Two shear blades cross on this bolt. Heights count from the mid-plane between them, upward positive. The upper blade has a 6.00 mm hole from +2 to +4.5 mm, and the bolt must not turn in it. The lower blade, with a 6.00 mm hole from -2 to -4.5 mm, turns on the bolt and rocks by 0.65 degrees. Between them sits a spacer with a 6.3 mm bore. Below follow a 0.8 mm washer that must turn with the bolt, two disc springs of 6.2 mm bore that end at -6.65 mm, and an M4 nut. The nut has a 6.3 mm recess 1.8 mm deep, and a screwdriver slot in its outer face with the floor at -11.45 mm. The springs pull with 200 N. A jam puts 700 N sideways on the lower blade's hole. Hands are damp, and 200,000 bolts are made a year.

The bolt is stainless 420, cold headed with a rolled thread, and its seats are hardened and ground.

A neck of 6.015 mm presses into the upper blade and stops the bolt turning. That seat is only 2.5 mm long, so a 12.5 mm head, drawn down by the springs, helps to hold it square. Below it the journal is 5.95 mm. Rocking by 0.65 degrees in a 2.5 mm hole takes up 0.03 mm, and the 0.05 mm of play allows that. At 700 N and 5.25 mm from the upper blade's face, bending is about 180 MPa.

Two flats, 4.5 mm apart, key the washer. They start 0.3 mm inside the lower blade, so the washer can seat fully. The journal runs on to -7 mm, which centres both discs. The M4 thread starts 0.7 mm further down, inside the nut's recess, and ends level with the floor of the nut's slot, so that a screwdriver can enter fully. The head has a smooth dome, so cloth slides over it.

The part in FreeCAD (millimetres):

```python
"""Pivot bolt."""

import math

import FreeCAD as App
import Part
from FreeCAD import Vector

STRIP = 2.5
GAP = 4  # between the plates
BACK_Z = GAP / 2 + STRIP  # outer face of a plate
PIVOT_D = 6
HEAD_D, HEAD_SIDE, HEAD_DOME = 12.5, 1.5, 1.3
NECK_D, JOURNAL_D = PIVOT_D + 0.015, PIVOT_D - 0.05  # a light press in the upper blade; the lower blade turns and rocks on it, oiled
TAPER = 0.3  # lead-in at each end of the journal
FLATS, FLATS_Z = 4.5, -BACK_Z + 0.3  # on the journal's end; they key the washer, so that springs and nut turn with the bolt
WASHER_T = 0.8
THREAD_D, THREAD_PITCH = 4, 0.7  # ISO M4, with a reusable threadlocker that lets the nut be reset
BLANK_D = THREAD_D - 0.65 * THREAD_PITCH  # the shank where the rolled thread runs out
DISC_T = 0.5
DISC_FITTED = DISC_T + THREAD_PITCH / 4  # the nut is run down until both are flat and eased half a turn, for about 200 N
NUT_H = 6
SLOT_DEPTH = 1.2
NUT_Z = -BACK_Z - WASHER_T - 2 * DISC_FITTED
JOURNAL_END = NUT_Z - 0.35  # it centres both discs before the nut meets them
THREAD_Z, BOLT_END = JOURNAL_END - THREAD_PITCH, NUT_Z - NUT_H + SLOT_DEPTH

r = THREAD_D / 2
crown = Vector(0, 0, BACK_Z + HEAD_SIDE + HEAD_DOME)
dome_r = ((HEAD_D / 2) ** 2 + HEAD_DOME**2) / (2 * HEAD_DOME)
half_angle = math.asin(HEAD_D / 2 / dome_r) / 2
dome_mid = Vector(dome_r * math.sin(half_angle), 0, crown.z - dome_r * (1 - math.cos(half_angle)))
dome_edge = Vector(HEAD_D / 2, 0, BACK_Z + HEAD_SIDE)

dome = Part.Arc(crown, dome_mid, dome_edge).toShape()
outline = Part.makePolygon([
    dome_edge,
    Vector(HEAD_D / 2, 0, BACK_Z),
    Vector(NECK_D / 2, 0, BACK_Z),
    Vector(NECK_D / 2, 0, GAP / 2),
    Vector(JOURNAL_D / 2, 0, GAP / 2 - TAPER),
    Vector(JOURNAL_D / 2, 0, JOURNAL_END + TAPER),
    Vector(JOURNAL_D / 2 - TAPER, 0, JOURNAL_END),
    Vector(BLANK_D / 2, 0, JOURNAL_END),
    Vector(BLANK_D / 2, 0, THREAD_Z),
    Vector(r, 0, THREAD_Z),
    Vector(r, 0, BOLT_END),
    Vector(0, 0, BOLT_END),
    crown,
])
profile = Part.Face(Part.Wire([dome] + outline.Edges))
bolt = profile.revolve(Vector(0, 0, 0), Vector(0, 0, 1), 360)

rims = [
    e for e in bolt.Edges
    if not e.Degenerated and isinstance(e.Curve, Part.Circle) and abs(e.Curve.Radius - HEAD_D / 2) < 1e-4
]
bolt = bolt.makeFillet(0.3, rims)

flats_h = FLATS_Z - JOURNAL_END
flats = Part.makeCylinder(PIVOT_D, flats_h, Vector(0, 0, JOURNAL_END)).cut(
    Part.makeBox(FLATS, PIVOT_D, flats_h, Vector(-FLATS / 2, -PIVOT_D / 2, JOURNAL_END))
)

result = bolt.cut(flats)
Part.show(result)
```
